We need the link between a robot's roll drive and its wrist yoke. Measure along the roll axis from the drive's output face, forward positive.

The output has a 28 mm pilot, eight M3 threads on 42 mm and a 3 mm dowel at radius 22, level with the axis on the left, looking forward, and midway between two threads. Behind it, a fixed sleeve of 90 mm diameter ends at −7, and a lip seal 90 × 98 × 4 must run on it. The housing in front of which the link turns ends at −20 and is a bulged square 112 mm across. The yoke's face is at 184, a bulged square 90 mm across, with a 74.9 mm spigot 3 mm long, four M4 screws at ±22 mm across and ±36 mm up, and a sliding hole, 41.3 mm above the axis, for a 3 mm dowel pressed into the link. A 4.5 mm harness with plugs runs down the middle.

Peak torque is 37 N m, bending at the output about 30 N m. Oil mist and water jets. Yearly need: 100.

The two ends set the outside: 112 mm across at the rear, 90 at the front, with a taper over 36 mm between. A tapering hollow limb with an inner wall is a natural sand casting, here A356-T6 milled from both ends. At the stub, 4 mm walls give a section modulus of about π × 43² × 4 = 23,000 mm³, so 30 N m makes 1.3 MPa; casting sets the wall, not strength.

A 5 mm web bolts to the output. Peak torque puts 37 / 0.021 / 8 = 220 N on each screw, which friction between web and output carries. The screws go in from the front, so the opening there is 68 mm, well over the 47.5 mm across their heads.

The rear starts at −17, 3 mm from the fixed housing, with the 98 mm seal bore just inside. In front, a 75 mm pilot bore takes the spigot and is 1.2 mm deeper than it, for an O-ring. Four 14 mm bosses hold M4 threads 12 mm deep.

CAD program (CadQuery, mm):

```python
"""Forearm. It lies along x and points toward -x, with z up; the drive's output face is at x = -94."""

import math
import cadquery as cq

WALL = 4  # cast walls
SIDE_ARC, CORNER_ARC = 2.68, 0.567  # the bulged square: its radii over its half width
SEAM_EDGE = 0.8  # the line between forearm and yoke
TUBE_HALF = 56
STUB_HALF = 45
TUBE_FRONT, ROLL_GAP, TUBE_EDGE = -74, 3, 1.5  # the fixed housing's end on x; the gap to it; the chamfer at the link's rear
TAPER_FROM, TAPER_TO, STUB_SEAM = -232, -268, -278
HUB_WEB = 5
SCREW_M = 3
OUT_Z, OUT_PCD, OUT_N, OUT_PIN_R = 14, 42, 8, 22
PILOT_D = 28
CASE_FLANGE = 6
SLIP = 0.03
GRIP = 0.02
LEAD_IN = 0.5
PIN_ANGLE = 90
J4_SEAL = (90, 98, 4)
J4_SEAT_D = 94
CLEAR = {2: 2.4, 3: 3.4, 4: 4.5, 5: 5.5, 8: 9}  # clearance holes
DOWEL_SLOT = 1
GASKET_GAP = 1.2
STUB_BORE = 68
STUB_PILOT = 75
STUB_PILOT_L = 3
STUB_PLATE = 5
YOKE_SCREW_AT = (22, 36)
YOKE_BOSS_D = 14
YOKE_THREAD = 12
YOKE_DOWEL = (0, 41.3, 3, 8)
ROLL = cq.Plane(origin=(0, 0, 0), xDir=(0, 0, -1), normal=(-1, 0, 0))
J4_SEAT = -TUBE_FRONT + CASE_FLANGE
FOREARM_REAR, J4_OUTPUT = TUBE_FRONT - ROLL_GAP, -J4_SEAT - OUT_Z


def polar(r, angle):
    return r * math.cos(math.radians(angle)), r * math.sin(math.radians(angle))


def circle_of(pcd, n):
    """Places on a bolt circle, half a pitch off the x axis."""
    return [polar(pcd / 2, (k + 0.5) * 360 / n) for k in range(n)]


def corners(x, y):
    return [(x, y), (-x, y), (-x, -y), (x, -y)]


def turn(points):
    """Revolves a half section, corners (r, x), about the x axis."""
    return cq.Workplane("XY").polyline([(x, r) for r, x in points]).close().revolve(360, (0, 0, 0), (1, 0, 0))


def rods(d, x0, x1, spots):
    return cq.Workplane("YZ").workplane(offset=x0).pushPoints(spots).circle(d / 2).extrude(x1 - x0)


def bulged_arcs(half, inset=0):
    """Side radius, corner radius and the point where they meet, of a bulged square drawn in by inset."""
    side, corner = SIDE_ARC * half, CORNER_ARC * half
    back = side - half
    centre = (math.sqrt(2 * (side - corner) ** 2 - back ** 2) - back) / 2
    share = (side - inset) / (side - corner)
    return side - inset, corner - inset, ((centre + back) * share - back, centre * share)


def bulged(half, x, inset=0):
    side, corner, (a, b) = bulged_arcs(half, inset)
    ends = [(a, -b), (a, b), (b, a), (-b, a), (-a, b), (-a, -b), (-b, -a), (b, -a)]
    section = cq.Workplane("YZ").workplane(offset=x).moveTo(*ends[0])
    for k in range(8):
        section = section.radiusArc(ends[(k + 1) % 8], -(corner if k % 2 else side))
    return section.close()


def limb(half, x0, x1, inset=0):
    return bulged(half, x0, inset).extrude(x1 - x0)


def taper(inset=0):
    return cq.Workplane(obj=cq.Solid.makeLoft([
        bulged(TUBE_HALF, TAPER_FROM, inset).val(),
        bulged(STUB_HALF, TAPER_TO, inset).val(),
    ]))


def lead_in(d, mouth, way=1):
    """The chamfer at the mouth of a bore that opens toward way."""
    return turn([(d / 2 - 1, mouth), (d / 2 + LEAD_IN, mouth), (d / 2 - 1, mouth - way * (1 + LEAD_IN))])


YOKE_SCREWS = corners(*YOKE_SCREW_AT)


def forearm_casting():
    web, front = J4_OUTPUT - HUB_WEB, STUB_SEAM + STUB_PILOT_L + STUB_PLATE
    seal, seat = J4_SEAL[1] / 2, J4_SEAT_D / 2
    pilot_end, seal_end = STUB_SEAM + STUB_PILOT_L + GASKET_GAP, FOREARM_REAR - J4_SEAL[2] - 4
    bores = turn([
        (0, STUB_SEAM), (STUB_PILOT / 2, STUB_SEAM), (STUB_PILOT / 2, pilot_end), (STUB_BORE / 2, pilot_end),
        (STUB_BORE / 2, TAPER_TO), (PILOT_D / 2, TAPER_TO), (PILOT_D / 2, J4_OUTPUT), (seat, J4_OUTPUT),
        (seat, seal_end), (seal, seal_end), (seal, FOREARM_REAR), (0, FOREARM_REAR),
    ])
    room = (
        limb(TUBE_HALF, TAPER_FROM, web, WALL)
        .union(taper(WALL))
        .union(limb(STUB_HALF, front, TAPER_TO, WALL))
        .cut(rods(YOKE_BOSS_D, STUB_SEAM, TAPER_TO + 8, YOKE_SCREWS))
        .union(bores)
    )
    tube = limb(TUBE_HALF, TAPER_FROM, FOREARM_REAR).faces(">X").edges().chamfer(TUBE_EDGE)
    stub = limb(STUB_HALF, STUB_SEAM, TAPER_TO).faces("<X").edges().chamfer(SEAM_EDGE)
    return tube.union(taper()).union(stub).cut(room)


y, z, d, length = YOKE_DOWEL

# Takes a dowel that only clocks a piece, which a pilot centres: close across, and free toward the axis.
pin_slot = (
    cq.Workplane(ROLL)
    .workplane(offset=-J4_OUTPUT)
    .pushPoints([polar(OUT_PIN_R, PIN_ANGLE)])
    .slot2D(DOWEL_SLOT + SCREW_M + SLIP, SCREW_M + SLIP, PIN_ANGLE)
    .extrude(HUB_WEB)
)

forearm = (
    forearm_casting()
    .cut(lead_in(J4_SEAL[1], FOREARM_REAR))
    .cut(lead_in(PILOT_D, J4_OUTPUT))
    .cut(lead_in(STUB_PILOT, STUB_SEAM, -1))
    .cut(rods(CLEAR[SCREW_M], J4_OUTPUT, J4_OUTPUT - HUB_WEB, circle_of(OUT_PCD, OUT_N)))
    .cut(pin_slot)
    .cut(rods(4, STUB_SEAM, STUB_SEAM + YOKE_THREAD, YOKE_SCREWS))
    .cut(rods(d - GRIP, STUB_SEAM, STUB_SEAM + length / 2, [(y, z)]))
)

result = forearm
```
